This piece joins the core of a caged toy quadcopter, 50,000 a year; measured in mm from the axle's centre (x along the axle, y rearward, z up), four 2.5 square arms lie at 45° with centres at z −3.6 and inner ends at radius 13, each with a small wire plug to pass upward, and two axle blocks 3.9 wide stand at z −5.5 from x ±14.5 to ±23.2, screwed from below at x ±21.6 and pushing inward with 32 N in a knock. A board at z 2.4 to 3.2 sits in grommets (2.8 bore, 1 mm flanges) at (0, −12.3) and (±12.3, 4.7), and a cover's four hooks spring outward under an edge at radius 18.6. Below, a battery tray meets z −6.5 with screws on 27.4 × 20 and clamps the arms upward, while its 20 wide cell slides in from the rear against z −6.5 and must be caught at y 18.1 and freed by a thumb.

Everything but the cell arrives from above or below, so I make it a straight-pull ABS moulding. A 1 mm plate sits in a 40 mm ring, 2 mm high, whose inner edge takes the cover's hooks. The arm channels are 2.45 mm wide and open below, with a roof at z −2.4, just under the arm's free height, so that the tray squeezes the arm. A window at each inner end passes the plug, and its jambs stop the arm.

Each axle block stands in a tray with an inboard wall about 1 mm thick, joined to side walls that run on as braces. At 32 N the wall's three edges see about 3 MPa of shear.

The cell's catch is a step 2.8 mm deep in a leaf 7 mm wide and 1 mm thick. I root the leaf 20.1 mm away, so lifting the step clear strains it by 1.5 × 1 × 2.8 / 20.1² = 1.0%. Its tab reaches y 31 for the thumb. The board posts are hollow from below, to avoid sink marks.

The model, in build123d:

```python
"""Frame."""

import math
from build123d import *

PRESS = 0.05
LEAD_IN = 0.3
DRAFT = 1
CARRIER_W = 3.9
CARRIER_X = (14.5, 23.2)
AXLE_SCREW_X = 21.6
ARM_W = 2.5
ARM_WALL = 0.3
ARM_Z = -3.6
ARM_ROOT_R = 13
ARM_CLAMP = 0.1  # squeeze between the frame's roof and the holder's jaw
WIRE_LIP = 0.6
WIRE_GATE = ARM_W - 2 * ARM_WALL - 0.2
ARM_PILOT_D = 0.95
FRAME_R = 20
FRAME_RING = (1.4, 2)
FRAME_Z = -6.5
FRAME_T = 1
FRAME_PLATE = (30.6, 26.6)
FRAME_RIB = (1, 3)
ARM_SOCKET_W = 4.5
ARM_SOCKET_R = (11.5, 21)
PLUG_WINDOW_R = 8.8
CRADLE_T = 1
CRADLE_TOP = -1.6
CRADLE_END = 21.5
HOLDER_SCREWS = (27.4, 20)
BOSS_D = 3.4
BOSS_H = 4.5
PILOT_D = 1.1
CLEAR_D = 1.6
POSTS = [(0, -12.3), (12.3, 4.7), (-12.3, 4.7)]
POST_D = 4.6
POST_CORE_D = 2.3
LEAF_W = 7
LEAF_SLIT = 1
LEAF_ROOT = -2
CATCH_H = 2.8
CATCH_T = 1.2
TAB_Y = (24.5, 31)
TAB_RISE = 3.3
RIB_X = LEAF_W / 2 + LEAF_SLIT + FRAME_RIB[0] / 2
BOARD_T = 0.8
BOARD_Z = 2.4
BOARD_TOP = BOARD_Z + BOARD_T
GROMMET_BORE = 2.8
GROMMET_FLANGE = 1
GROMMET_SQUEEZE = 0.15
POST_Z = (BOARD_Z - GROMMET_FLANGE + GROMMET_SQUEEZE, BOARD_TOP + GROMMET_FLANGE - GROMMET_SQUEEZE)
CELL = (20, 37, 7.5)
CELL_Y = -0.4
CATCH_Y = CELL_Y + CELL[1] / 2
MIN = (Align.CENTER, Align.CENTER, Align.MIN)


def lean(length, degrees=DRAFT):
    return length * math.tan(math.radians(degrees))


def arm_seats():
    """Four channels, open below: an arm is pressed up into each, and the holder's jaw clamps it against the roof."""
    half, length = (ARM_W - PRESS) / 2, ARM_SOCKET_R[1] + LEAD_IN - ARM_ROOT_R
    roof, draft = ARM_Z + (ARM_W - ARM_CLAMP) / 2, lean(half, 0.6)
    with BuildPart(mode=Mode.PRIVATE) as seat:
        for z, wall in ((FRAME_Z, half + LEAD_IN), (FRAME_Z + 0.5, half + 0.05), (ARM_Z - half, half + draft), (roof, half - draft)):
            with BuildSketch(Plane.XY.offset(z)):
                with Locations((ARM_ROOT_R + length, 0)):
                    Rectangle(length + lean(roof - z), 2 * wall, align=(Align.MAX, Align.CENTER))
        loft(ruled=True)
        # A window at the inner end passes the motor's plug on edge; its jambs stop the arm.
        for end, top in ((ARM_ROOT_R + LEAD_IN, ARM_Z + WIRE_GATE / 2), (ARM_ROOT_R - WIRE_LIP, ARM_Z + ARM_SOCKET_W / 2)):
            with BuildSketch(Plane.XY.offset(FRAME_Z)):
                with Locations((PLUG_WINDOW_R, 0)):
                    Rectangle(end - PLUG_WINDOW_R, WIRE_GATE, align=(Align.MIN, Align.CENTER))
            extrude(amount=top - FRAME_Z, taper=DRAFT)
    with BuildPart(mode=Mode.PRIVATE) as seats:
        with PolarLocations(0, 4, start_angle=45):
            add(seat.part)
    return seats.part


def leaf_underside():
    """From the root to the tip of the tab, as y and z."""
    low = FRAME_Z - CATCH_H
    return [(LEAF_ROOT, FRAME_Z), (CATCH_Y, FRAME_Z), (CATCH_Y + lean(CATCH_H, 0.6), low), (TAB_Y[0], low), (TAB_Y[1], low + TAB_RISE)]


def cell_catch():
    """The cell's nose rides under the tab and lifts the leaf. A thumb frees it with 0.8 N at 2.8 mm of lift; at 3.05 mm, a strain of 1%, the tab meets the cover's lower edge."""
    under = leaf_underside()
    back = CATCH_Y + CATCH_T
    over = [(TAB_Y[1], under[4][1] + FRAME_T), (TAB_Y[0], under[3][1] + FRAME_T), (back + lean(CATCH_H), under[2][1] + FRAME_T), (back, FRAME_Z + FRAME_T), (LEAF_ROOT, FRAME_Z + FRAME_T)]
    with BuildPart(mode=Mode.PRIVATE) as leaf:
        with BuildSketch(Plane.YZ) as side:
            Polygon(*under, *over, align=None)
            for corner, radius in ((under[2], 0.4), (over[2], 0.4), (over[3], 0.8), (under[3], 3), (over[1], 2)):
                fillet(side.vertices().sort_by_distance(corner)[0], radius)
        extrude(amount=LEAF_W / 2, both=True)
        with BuildSketch(Plane.XY):
            RectangleRounded(LEAF_W, 2 * TAB_Y[1], 2)
        extrude(amount=TAB_Y[1], both=True, mode=Mode.INTERSECT)
    return leaf.part


def axle_cradle():
    """A tray along x for one carrier. Its inboard wall, braced by two ribs, takes a side knock."""
    (inner, outer), half, floor = CARRIER_X, CARRIER_W / 2, FRAME_Z + FRAME_T
    wide, rise = half + CRADLE_T, CRADLE_TOP - FRAME_Z
    with BuildPart(mode=Mode.PRIVATE) as cradle:
        with BuildSketch(Plane.XZ):
            Polygon((RIB_X, FRAME_Z), (outer, FRAME_Z), (outer, floor), (CRADLE_END - 2, CRADLE_TOP), (inner - CRADLE_T, CRADLE_TOP), (RIB_X, floor + 1), align=None)
        extrude(amount=wide + 1, both=True)
        with BuildSketch(Plane.YZ):
            Polygon((-wide - lean(rise), FRAME_Z), (wide + lean(rise), FRAME_Z), (wide, CRADLE_TOP), (-wide, CRADLE_TOP), align=None)
        extrude(amount=outer, mode=Mode.INTERSECT)
        with Locations((AXLE_SCREW_X, 0, FRAME_Z)):
            Cylinder(CLEAR_D / 2, FRAME_T, align=MIN, mode=Mode.SUBTRACT)
    with BuildPart(mode=Mode.PRIVATE) as rooms:
        with BuildSketch(Plane.XY.offset(floor)):
            for start, end in ((inner, outer + 1), (RIB_X + FRAME_RIB[0] / 2, inner - CRADLE_T - 0.15)):
                with Locations((start, 0)):
                    Rectangle(end - start, CARRIER_W - 0.1, align=(Align.MIN, Align.CENTER))
        extrude(amount=rise, taper=-DRAFT)
    return cradle.part, rooms.part


rib, socket_top, (start, end) = FRAME_RIB[0] + 2 * lean(FRAME_RIB[1]), ARM_Z + ARM_SOCKET_W / 2, ARM_SOCKET_R
(cradle, cradle_rooms), seats, leaf, (shoulder, top) = axle_cradle(), arm_seats(), cell_catch(), POST_Z
with BuildPart() as frame:
    # Ring, plate, and ribs along the leaf's sides and across its root
    with BuildSketch(Plane.XY.offset(FRAME_Z)):
        Circle(FRAME_R)
        Circle(FRAME_R - FRAME_RING[0], mode=Mode.SUBTRACT)
    extrude(amount=FRAME_RING[1])
    with BuildSketch(Plane.XY.offset(FRAME_Z)):
        RectangleRounded(*FRAME_PLATE, 3.5)
    extrude(amount=FRAME_T)
    with BuildSketch(Plane.XY.offset(FRAME_Z)):
        with GridLocations(2 * RIB_X, 0, 2, 1):
            Rectangle(rib, 2 * FRAME_R)
        with Locations((0, LEAF_ROOT - FRAME_RIB[0])):
            Rectangle(2 * CARRIER_X[0] - 2 * CRADLE_T, rib)
        Circle(FRAME_R - 0.3, mode=Mode.INTERSECT)
    extrude(amount=FRAME_RIB[1], taper=DRAFT)
    with BuildSketch(Plane.XY.offset(FRAME_Z)):
        with Locations((0, LEAF_ROOT + LEAF_SLIT / 2)):
            Rectangle(2 * RIB_X - FRAME_RIB[0], 2 * FRAME_R, align=(Align.CENTER, Align.MIN))
            Rectangle(LEAF_W, LEAF_SLIT, mode=Mode.SUBTRACT)
            with GridLocations(LEAF_W + LEAF_SLIT, 0, 2, 1):
                Circle(LEAF_SLIT / 2)
    extrude(amount=FRAME_RIB[1], mode=Mode.SUBTRACT)
    add(leaf)
    # Arm sockets and axle cradles
    with BuildSketch(Plane.XY.offset(FRAME_Z)):
        with PolarLocations((start + end) / 2, 4, start_angle=45):
            Rectangle(end - start + 0.18, ARM_SOCKET_W + 0.18)
    extrude(amount=socket_top - FRAME_Z, taper=DRAFT)
    with PolarLocations(0, 2):
        add(cradle)
        add(cradle_rooms, mode=Mode.SUBTRACT)
    # Posts for the board: the screw seats on the spigot that passes through the grommet.
    with Locations(*[(x, y, FRAME_Z) for x, y in POSTS]):
        Cone(POST_D / 2 + lean(shoulder - FRAME_Z), POST_D / 2, shoulder - FRAME_Z, align=MIN)
        Cone(GROMMET_BORE / 2 + lean(top - FRAME_Z), GROMMET_BORE / 2, top - FRAME_Z, align=MIN)
        Cylinder(ARM_PILOT_D / 2, top - FRAME_Z, align=MIN, mode=Mode.SUBTRACT)
        Cone(POST_CORE_D / 2 + lean(-FRAME_Z), POST_CORE_D / 2, -FRAME_Z, align=MIN, mode=Mode.SUBTRACT)
    # Bosses for the holder
    with Locations((0, 0, FRAME_Z)):
        with GridLocations(*HOLDER_SCREWS, 2, 2):
            Cone(BOSS_D / 2 + lean(BOSS_H), BOSS_D / 2, BOSS_H, align=MIN)
            Cylinder(PILOT_D / 2, BOSS_H - 0.9, align=MIN, mode=Mode.SUBTRACT)
    add(seats, mode=Mode.SUBTRACT)

result = frame.part
```
